This carrier slides a belt-tensioning roller sideways along the back wall of a band saw's drive housing. Positions are from the roller's axis and the wall's front face.

- The roller's shaft stands square to the wall. Its tail is 12.035 mm in diameter and 15 mm long, to be held rigidly.
- The roller's rear end turns 17.2 mm in front of the wall.
- An M8 rod, turned by a hand crank, runs parallel to the wall, 15 mm below the axis and 8.5 mm in front. It moves the carrier 44 mm.
- The 3 mm wall has a horizontal slot 8.5 mm wide, 17 mm above the axis, for guidance.
- The belt pushes the roller along the slot with about 100 N, up to 49 mm in front of the wall.
- Motor bolts limit the room to 26 mm below the axis.
- Sawdust everywhere; 1,500 carriers a year.

Three things meet in this part: the roller's shaft, the rod that moves it and the slot that guides it. A plain block with three holes joins them. It is sawn 49 mm long from 25 x 16 mm S235 bar, drilled, reamed for the shaft, countersunk, tapped and zinc plated, with no other shaping. The shaft's hole must measure 12 H7 after plating, 12.000 to 12.018 mm, so that the tail is 0.017 to 0.035 mm over its size; a hole that is only drilled could leave it loose.

The 16 mm thickness fills the space between wall and roller, with about 0.2 mm behind it and 1 mm in front. It gives the pressed shaft a 15 mm hold and leaves at least 3.7 mm of steel beside the M8 thread. A small countersink leads the shaft in.

The block is its own nut. The belt pulls up to 40.5 mm in front of the rod, a tipping moment of 100 N x 40.5 mm = 4 N m, so the thread runs through the full 25 mm width.

An M6 hole 17 mm above the axis takes a shoulder screw from behind the wall. With the wall, it stops the carrier from turning with the rod. The block reaches 23 mm down, 3 mm clear of the motor bolts.

CAD program (build123d, mm):

```python
"""Idler carrier. Nut of the belt rod; a shoulder screw guides it in the back wall's slot.

The origin is on the roller's axis at its rear end: x runs along the slot, y up and z forward. The wall's front face is at z = -17.2.
"""

from build123d import *

CUT = Mode.SUBTRACT
IDLER_Z = 678
IDLER_BACK = -34.2
CARRIER_W = 25
CARRIER_T = 16
CARRIER_GUIDE_Z = IDLER_Z + 17
BELT_ROD_Y = -25.5
BELT_ROD_Z = 663


def across(axis, a, b):
    """Sketch plane of a feature from a to b along an axis: x takes (y, z), y takes (x, z), z takes (x, y)."""
    if isinstance(axis, Plane):
        return axis.offset(a)
    return {"x": Plane.YZ.offset(a), "y": Plane.XZ.offset(-b), "z": Plane.XY.offset(a)}[axis]


def block(x0, x1, y0, y1, z0, z1, mode=Mode.ADD):
    with Locations(((x0 + x1) / 2, (y0 + y1) / 2, (z0 + z1) / 2)):
        Box(abs(x1 - x0), abs(y1 - y0), abs(z1 - z0), mode=mode)


def circles(axis, places, d, a=0, b=0):
    with BuildSketch(across(axis, a, b)) as sketch:
        with Locations(*places):
            Circle(d / 2)
    return sketch.sketch


def rounds(axis, places, d, a, b, mode=Mode.ADD):
    extrude(circles(axis, places, d, a, b), b - a, mode=mode)


def drill(axis, places, d, a, b):
    rounds(axis, places, d, a, b, CUT)


half, guide = CARRIER_W / 2, CARRIER_GUIDE_Z - IDLER_Z
with BuildPart() as p:
    block(-half, half, BELT_ROD_Z - IDLER_Z - 8, guide + 9, -1 - CARRIER_T, -1)
    drill("z", [(0, guide)], 6, -1 - CARRIER_T, -1)
    with Locations((0, 0, -1)):
        CounterSinkHole(6, 6.5, CARRIER_T, 90)
    drill("x", [(BELT_ROD_Z - IDLER_Z, IDLER_BACK - BELT_ROD_Y)], 8, -half, half)

result = p.part
```
